- Half of a bright band round a black plastic serving tray. It protects the tray's sides from knocks and dresses them.
- Datum: the tray's centre, on its underside.
- Tray: 534 × 298 mm at z = 28, 31 mm high, with corners cut at 45° by 15 mm and eased to 8 mm radius. The sides lean out 3° towards the top.
- Steel side frames stand at x = ±269, and the band must pass between them.
- The tray's bottom edge is rounded to 6 mm; its top edge should stay visible.
- Load: knocks from chairs and door frames. Guests touch it, so no sharp joints.
- Washed daily with the tray.
- Two halves per tray and two trays per robot: 1,200 a year.

Only 2 mm is free between tray and side frame, so the band is thin: 1 mm stainless 304, which stands daily washing and takes a polish. It reaches 268.1 mm from the centre and leaves 0.9 mm.

Each half is a laser-cut strip with two 45° bends at each of its two corners. As an open shape it comes off the press brake easily, and it goes onto the tray from the front or the back. The halves meet in the middle of the short sides with a 0.2 mm gap, away from the corners. Laser-cut steel left with square edges can cut a finger, so before it is bent, the strip is deburred and its outer edges, those at the ends too, are rounded to 0.3 mm.

The bends have the tray's own 8 mm inside radius. The strip is 23 mm high and runs from z = 5 to 28, so 3 mm of the tray shows above it. It fits the tray at its upper edge. Below, the tray's 3° lean opens a gap of up to 1.3 mm, which the glue fills.

The part in build123d (millimetres):

```python
"""Tray rim. Half of the bright band round a tray; the halves butt at the middle of its short sides.

z = 0 is the band's lower edge, 5 mm above the tray's underside.
"""

import math
from build123d import *

BOND = 0.2  # play between tray and band: 0.1 on each side
TRAY = (534, 298, 31, 8)
TRAY_FACET = 15
RIM_T = 1
RIM_H = 23
RIM_EDGE = 0.3  # round of the outer edges, which guests touch


def strip_face(points, thickness, radius):
    """The section of a bent strip: points lie on its middle line, radius is the inside one."""
    points, sides = [Vector(p) for p in points], []
    ways = [(b - a).normalized() for a, b in zip(points, points[1:])]
    for offset in (thickness / 2, -thickness / 2):
        normals = [Vector(-w.Y, w.X) * offset for w in ways]
        here, edges = points[0] + normals[0], []
        for k, corner in enumerate(points[1:-1]):
            turn = math.atan2(ways[k].cross(ways[k + 1]).Z, ways[k].dot(ways[k + 1]))
            back = (radius + thickness / 2) * math.tan(abs(turn) / 2)
            start, end = corner - ways[k] * back + normals[k], corner + ways[k + 1] * back + normals[k + 1]
            edges += [Edge.make_line(here, start), Edge.make_tangent_arc(start, ways[k], end)]
            here = end
        sides.append(edges + [Edge.make_line(here, points[-1] + normals[-1])])
    ends = [Edge.make_line(sides[0][k] @ t, sides[1][k] @ t) for k, t in ((0, 0), (-1, 1))]
    face = Face(Wire(sides[0] + sides[1] + ends))
    return face if face.normal_at().Z > 0 else -face


def facet(grown):
    """The leg of a tray's cut corner, on an outline so far outside the tray."""
    return TRAY_FACET + grown * (2 - math.sqrt(2))


x, y, leg = (TRAY[0] + BOND + RIM_T) / 2, (TRAY[1] + BOND + RIM_T) / 2, facet((BOND + RIM_T) / 2)
side = [(x - leg, -y), (x, leg - y), (x, -0.1)]
with BuildPart() as part:
    extrude(strip_face([(-u, v) for u, v in side[::-1]] + side, RIM_T, TRAY[3]), RIM_H)
    ends = part.edges().filter_by(Axis.Z).group_by(Axis.Y)[-1].sort_by(Axis.X)
    # The front's two outer edges carry the round on through the bends to the ends
    fillet([*part.edges().filter_by(Axis.X).group_by(Axis.Y)[0], ends[0], ends[-1]], RIM_EDGE)

result = part.part
```
